- A bolting pad on a stand, for one of a robot's three feet.
- Datum: centre of the bolt pattern.
- A steel mounting plate lies on top, held by four M16 screws on a rectangle, 114 mm across the seat and 90 mm along it. The screws reach 25 mm below the seating face and must not strike the beam.
- Below is a steel beam of square tube, 125 mm wide. In one place the beam runs lengthwise under the whole pattern. In the other two it crosses at an angle, and starts only 17 to 21 mm outward of the datum.
- Load: 600 N down, up to 144 mm inward of the beam's edge.
- All three seating faces must lie in one plane on the finished stand.
- Indoors, hosed down. 900 a year.

Tube walls are too thin for M16 threads, and welding pulls a frame out of true. A thick pad solves both: it holds the threads, and can be faced once the frame is welded.

I saw it from S235 flat bar, 150 x 220 mm, and finish it at 30 mm thick. The screws enter by 25 mm and stop 5 mm above the beam. The blank carries extra thickness for facing, and all three seats are faced and tapped in one set-up. Where the beam lies under a hole, the tap can't run out: a flat-bottomed drill goes down to the tube, and a bottoming tap with a lead of at most 4 mm leaves 26 mm of full thread.

The pattern sits toward the inner end, with 95 mm from the datum to that end and 125 mm to the outer one. The longer part gives the welds their length where the beam begins beyond the datum. Bending is slight: 600 N x 144 mm over 22,500 mm³ is 4 MPa. Edges are broken by 0.5 mm, so that paint holds.

The part in CadQuery (millimetres):

```python
"""Seat. The three seats are faced and tapped in one set-up, on the welded frame.

The origin is the robot's middle, at the height of its arm axes. The centre of the bolt pattern lies at X 328, Y 355, and the seating face at Z 168; Y points outward along the seat.
"""

import cadquery as cq

SAWN_BREAK = 0.5

AXIS_HEIGHT = 1645
BEAM_TOP = 1783
OUTRIGGER_X = 328
OUTRIGGER_FROM = 260
SEAT_SIZE = (150, 220, 30)
SEAT_TOP = BEAM_TOP + SEAT_SIZE[2]
MOUNT_CENTRE = (OUTRIGGER_X, 355)
MOUNT_SPACING = (114, 90)
SEAT_TAP = 16

stock = 0

wide, long, thick = SEAT_SIZE
seat = (
    cq.Workplane("XY", origin=(OUTRIGGER_X, OUTRIGGER_FROM, BEAM_TOP - AXIS_HEIGHT))
    .box(wide, long, thick + stock, centered=(True, False, False))
    .edges()
    .chamfer(SAWN_BREAK)
    .copyWorkplane(cq.Workplane("XY", origin=(*MOUNT_CENTRE, SEAT_TOP - AXIS_HEIGHT)))
    .rarray(*MOUNT_SPACING, 2, 2)
    .hole(SEAT_TAP)
)

result = seat
```
